- Closes the far end of a linear table and steadies the free end of its screw. 800 needed a year.
- All sizes from the screw axis, in the face against the table's body.
- Screw: a 608 bearing (22 × 7 mm) is fixed on it, 0.5 to 7.5 mm out; the shaft ends 9.8 mm out. A steel screw in an aluminium body must be free to change length.
- Body: 95 mm wide, underside at −23; 4 mm dowels (±25, −17), M4 (±42.5, +9.8), M5 (±34.5, −16). Nuts must slide into its side slots, 8 high and 5 deep, at −16.5 and +1.
- Cover: an arch of 18.9 mm inner radius with flat edges out to ±23.6. It rests at +10, reaches 12 mm out, and is held by M2.5 at ±18.4, 8 out.
- Sealing strips end at +14: 2 mm pins at ±29, M2.5 at ±37, 8 out.
- Two end stops, M4 at (±29, +4), push outward with 3 kN each.

This end guides the screw sideways and must leave it free lengthwise. The bearing floats in a 22 mm seat 8.5 mm deep, which leaves it 0.5 mm to move inward. Outward it has 0.7 mm, until the shaft's end meets the floor of its recess. A 30 °C rise over 291 mm needs about 291 × 11 × 10⁻⁶ × 30 = 0.1 mm. A 16 mm recess, 10.5 mm deep, clears the shaft's end, and the last 1.5 mm stays closed against dust.

The plate is 12 mm of 6061-T6, milled from bar and anodised. Bearing seat, dowel holes and bearing face come from one set-up, so the seat lines up with the body. One dowel gets a hole, the other a slot.

The top is a saddle: flats at +10 with a round core between them, 0.3 mm inside the cover's arch, so the cover rests on the flats alone. The sides are notched beside the nut slots.

The model, in build123d:

```python
"""End plate. Heights (z) are from the body's underside, 23 below the screw axis; y = 0 is the face against the body, and y runs outward."""

from build123d import *

HALF_W = 47.5
BODY_TOP = 37
AXIS_Z = 23
SIDES = (-1, 1)
PITCH = {2.5: 0.45, 3: 0.5, 4: 0.7, 5: 0.8}
CLEAR = {2.5: 2.9, 3: 3.4, 4: 4.5, 5: 5.5}
COUNTERBORE = {3: 6, 4: 7.5, 5: 9.5}
RUN_OUT = 1.6  # pitches of core hole under a blind thread
REAM_STOCK, REAM_RUN_OUT = 0.2, 0.6
LEAD_IN = 0.3
DOWEL_SLOT, DOWEL_SLOT_PLAY = 0.6, 0.02  # the left dowel of a pair enters a slot: its straight length, and its width over the dowel's size
RAIL_X = 29
SLOT_HALF, LIP_Z = 5.4, 33  # half the width of the slot under a sealing strip, and the height at which the cover rests
END_PIN_D = 4
END_PIN_X = 25
END_PIN_Z = 6
END_PIN_HOLE = 5.5
END_T, END_BOTTOM, END_CORNER = 12, 1, 0.8
NOTCH_X, FOOT_TOP, NOTCH_LOW, NOTCH_HIGH = 42.3, 11.5, 19.3, 28.3  # T-nuts slide in beside the foot and through the notch
END_SCREWS = ((4, 42.5, 32.8, 4.2, 10), (5, 34.5, 7, 5.5, 11.5))  # thread, x, z, counterbore depth, tapped depth
FAR_SEAT_DEPTH, FAR_ROOM_D, FAR_ROOM_DEPTH = 8.5, 16, 10.5
SEAT_PLAY, SEAT_ROOT = 0.3, 1.6  # where the cover lies on the end plate
ARCH_R, COVER_T = 20.5, 1.6
COVER_HALF = RAIL_X - SLOT_HALF
FAR_D = 22
CLAMP_Y = 8
CLAMP_SCREW_X, CLAMP_TAP = (18.4, 37), 5.2
STRIP_PIN_D = 2
STRIP_PIN_HOLE = 4.5
POST_Z = 27
STUD_TAP = 7.2
UP = (0, 0, 1)
RIGHT = (1, 0, 0)
FRONT = (0, -1, 0)
BACK = (0, 1, 0)
ON_TOP = (Align.CENTER, Align.CENTER, Align.MIN)
BELOW = (Align.CENTER, Align.CENTER, Align.MAX)


def pair(x, y, z):
    return [(side * x, y, z) for side in SIDES]


def across(y):
    """The section plane at y: sketch x is x, sketch y is z, and it looks toward the body."""
    return Plane.XZ.offset(-y)


def mouths(points, way):
    return Locations(*[Plane(p, z_dir=way).location for p in points])


def core_depth(d, depth):
    return round(depth + RUN_OUT * PITCH[d], 1)


def drill(points, way, d, depth, lead_in=0):
    """Holes in the face that looks that way."""
    with mouths(points, way):
        Cylinder(d / 2, depth, align=BELOW, mode=Mode.SUBTRACT)
        if lead_in:
            Cone(d / 2, d / 2 + lead_in, lead_in, align=BELOW, mode=Mode.SUBTRACT)


def tap(points, way, d, depth, lead_in=0):
    """Blind threads, with the core hole that runs on under them."""
    drill(points, way, d - PITCH[d], core_depth(d, depth))
    drill(points, way, d, depth, lead_in)


def ream(points, way, d, depth, grip=0, lead_in=LEAD_IN):
    """Blind holes for dowels, H7 or tighter by the grip, with the drilled hole that runs on under them."""
    drill(points, way, d - REAM_STOCK, depth + REAM_RUN_OUT)
    drill(points, way, d - grip, depth, lead_in)


def dowel_seats(points, way, d, depth, lead_in=LEAD_IN):
    """For a pair of dowels: an H7 hole on the right, and on the left a slot that takes up the error in their distance."""
    left, right = points
    ream([right], way, d, depth, lead_in=lead_in)
    drill([left], way, d - REAM_STOCK, depth + REAM_RUN_OUT)
    for width, deep, taper in ((d + DOWEL_SLOT_PLAY, depth, 0), (d + 2 * lead_in, lead_in, 45)):
        with BuildSketch(Plane(left, x_dir=RIGHT, z_dir=-Vector(way))) as slot:
            SlotCenterToCenter(DOWEL_SLOT, width)
        extrude(slot.sketch, deep, taper=taper, mode=Mode.SUBTRACT)


def end_plate_outline():
    """The cover lies in the saddle on its top."""
    seat_x = COVER_HALF + SEAT_ROOT
    with BuildSketch() as outline:
        with Locations((0, END_BOTTOM)):
            RectangleRounded(2 * HALF_W, BODY_TOP - END_BOTTOM, END_CORNER, align=(Align.CENTER, Align.MIN))
        with Locations((0, LIP_Z)):
            Rectangle(2 * seat_x, BODY_TOP - LIP_Z, align=(Align.CENTER, Align.MIN), mode=Mode.SUBTRACT)
        with Locations((0, AXIS_Z)):
            Circle(ARCH_R - COVER_T - SEAT_PLAY)
        fillet([v for v in outline.vertices() if abs(v.Y - LIP_Z) < 0.01], SEAT_ROOT)
    return outline.sketch


def with_foot(flange, root=0):
    """Steps a flange in beside the lower T-slots. With a root, it is as the outline cutter leaves it."""
    with BuildSketch() as outline:
        add(flange)
        with Locations(*[(side * HALF_W, 0) for side in SIDES]):
            Rectangle(2 * (HALF_W - NOTCH_X), 2 * FOOT_TOP, mode=Mode.SUBTRACT)
        fillet(outline.vertices().group_by(Axis.Y)[0], END_CORNER)
        if root:
            fillet([v for v in outline.vertices() if abs(abs(v.X) - NOTCH_X) < 0.01 and abs(v.Y - FOOT_TOP) < 0.01], root)
    return outline.sketch


def end_features(out):
    """What both end pieces have. Their inner face is y = 0, and out is the way along y in which they stand."""
    outward, inward = (0, out, 0), (0, -out, 0)
    with Locations(*pair(HALF_W, out * END_T / 2, NOTCH_LOW)):
        Box(2 * (HALF_W - NOTCH_X), END_T, NOTCH_HIGH - NOTCH_LOW, align=ON_TOP, mode=Mode.SUBTRACT)
    for d, x, z, sunk, _ in END_SCREWS:
        drill(pair(x, out * END_T, z), outward, COUNTERBORE[d], sunk)
        drill(pair(x, out * END_T, z), outward, CLEAR[d], END_T)
    dowel_seats(pair(END_PIN_X, 0, END_PIN_Z), inward, END_PIN_D, END_PIN_HOLE)
    tap(pair(RAIL_X, 0, POST_Z), inward, 4, STUD_TAP)
    tap(pair(CLAMP_SCREW_X[1], out * CLAMP_Y, BODY_TOP), UP, 2.5, CLAMP_TAP)
    drill(pair(RAIL_X, out * CLAMP_Y, BODY_TOP), UP, STRIP_PIN_D, STRIP_PIN_HOLE, LEAD_IN)


with BuildPart() as plate:
    extrude(across(0) * with_foot(end_plate_outline()), END_T, dir=BACK)
    end_features(1)
    drill([(0, 0, AXIS_Z)], FRONT, FAR_D, FAR_SEAT_DEPTH, LEAD_IN)  # H7 seat in which the 608 bearing floats
    drill([(0, 0, AXIS_Z)], FRONT, FAR_ROOM_D, FAR_ROOM_DEPTH)
    tap(pair(CLAMP_SCREW_X[0], CLAMP_Y, LIP_Z), UP, 2.5, CLAMP_TAP)

result = plate.part
```
